A gripper's drive gear is one 3 mm sheet, but the gear it drives lies partly below it: 1.1 mm of their shared width is on the first sheet and 1.9 mm is beneath. Add the missing tooth width from below.

Datum is the servo axis, with the servo horn's arm pointing to 0°.
- Driven gear: five round-tipped cycloidal teeth on a ten-tooth pitch, module 3, 27 mm away.
- First sheet: five matching teeth on an eight-tooth pitch, centred on 180°. It takes M3 screws at 7.6 mm radius, at 135° and 225°.
- Horn: 7 mm hub and one arm, 16.5 mm long, up to 5.8 mm wide and 1.5 mm thick. It lies against the first sheet's underside, in this piece's space.

At stall the teeth carry 15 N. Quantity 500 a year, from a small laser-cutting shop.

The horn occupies half of this piece's space, so the piece is a half gear. It has the same five teeth as the sheet above, and everything more than 2.5 mm toward the horn's arm is cut away. That line just clears the flanks of the two outer teeth. A 7.2 mm opening clears the hub.

It is 3 mm acrylic, and the laser cuts teeth and outline together. The teeth stand from 9.6 to 14.9 mm radius and are 3.6 mm thick at the root. If this layer took the whole 15 N at a tooth's tip, the root would see 15 × 5.3 / 6.6 = 12 MPa. Root fillets of 1.2 mm ease the corners.

The two 3.2 mm screw holes each lie behind a tooth, where there is most sheet. Their screws pass through and hold in the layer above, so both sets of teeth stay in line.

The part in CadQuery (millimetres):

```python
"""Gear layer."""

import cadquery as cq
from math import atan2, cos, degrees, hypot, radians, sin

STOCK = 3  # cast acrylic sheet, bought 2.8 to 3.2 thick
T = STOCK  # the piece's thickness: set to the batch's measured thickness before cutting
FREE = 3.2  # hole in which an M3 screw turns
HUB_HOLE = 7.2
MODULE, BACKLASH = 3, 0.3
DRIVE_TEETH, DRIVE_TIP_R, DRIVE_ROOT_R = 8, 14.9, 9.6
DRIVE_FILLET = 0.4 * MODULE  # at the roots of the drive teeth, which pass close to the layer screws
SECTOR_TEETH = 10
LAYER_SCREWS_R, LAYER_BACK = 7.6, 2.5


def polar(r, angle):
    return (r * cos(radians(angle)), r * sin(radians(angle)))


def tooth(pitch_r, teeth, mate_r, tip_r, root_r, roll):
    """A round-tipped cycloidal tooth along +x. Its flank works while the mate turns by roll degrees."""
    half = 180 / teeth / 2 - degrees(BACKLASH / 4 / pitch_r)

    def flank(turn):
        chord = mate_r * sin(radians(turn))
        x, y = pitch_r + chord * sin(radians(turn)), chord * cos(radians(turn))
        return polar(hypot(x, y), half - turn * mate_r / pitch_r + degrees(atan2(y, x)))

    points = polar(root_r - 1, half), flank(0), flank(roll * 0.6), flank(roll)
    foot, pitch, middle, shoulder = points
    foot2, pitch2, middle2, shoulder2 = [(x, -y) for x, y in points]
    return (
        cq.Workplane("XY")
        .moveTo(*foot)
        .lineTo(*pitch)
        .threePointArc(middle, shoulder)
        .threePointArc((tip_r, 0), shoulder2)
        .threePointArc(middle2, pitch2)
        .lineTo(*foot2)
        .close()
        .extrude(T)
    )


def inside_corner(edge):
    """Whether a tooth's flank runs into the root circle at this upright edge."""
    c = edge.Center()
    return abs(hypot(c.x, c.y) - DRIVE_ROOT_R) < 1e-3 and abs(c.y) > 1


LAYER_SCREWS = [polar(LAYER_SCREWS_R, 180 + k * 360 / DRIVE_TEETH) for k in (-1, 1)]


def drive_teeth():
    """Five teeth, opposite the horn's arm at +x."""
    body = cq.Workplane("XY").circle(DRIVE_ROOT_R).extrude(T)
    one = tooth(MODULE * DRIVE_TEETH / 2, DRIVE_TEETH, MODULE * SECTOR_TEETH / 2, DRIVE_TIP_R, DRIVE_ROOT_R, 20)
    for k in range(-2, 3):
        body = body.union(one.rotate((0, 0, 0), (0, 0, 1), 180 + k * 360 / DRIVE_TEETH))
    return body.edges("|Z").filter(inside_corner).fillet(DRIVE_FILLET)


back = (
    cq.Workplane("XY")
    .moveTo((LAYER_BACK + DRIVE_TIP_R) / 2, 0)
    .rect(DRIVE_TIP_R - LAYER_BACK, 2 * DRIVE_TIP_R)
    .extrude(T)
)
hub = (
    cq.Workplane("XY")
    .moveTo(DRIVE_TIP_R, HUB_HOLE / 2)
    .lineTo(0, HUB_HOLE / 2)
    .threePointArc((-HUB_HOLE / 2, 0), (0, -HUB_HOLE / 2))
    .lineTo(DRIVE_TIP_R, -HUB_HOLE / 2)
    .close()
    .extrude(T)
)
screws = cq.Workplane("XY").pushPoints(LAYER_SCREWS).circle(FREE / 2).extrude(T)

result = drive_teeth().cut(back).cut(hub).cut(screws)
```
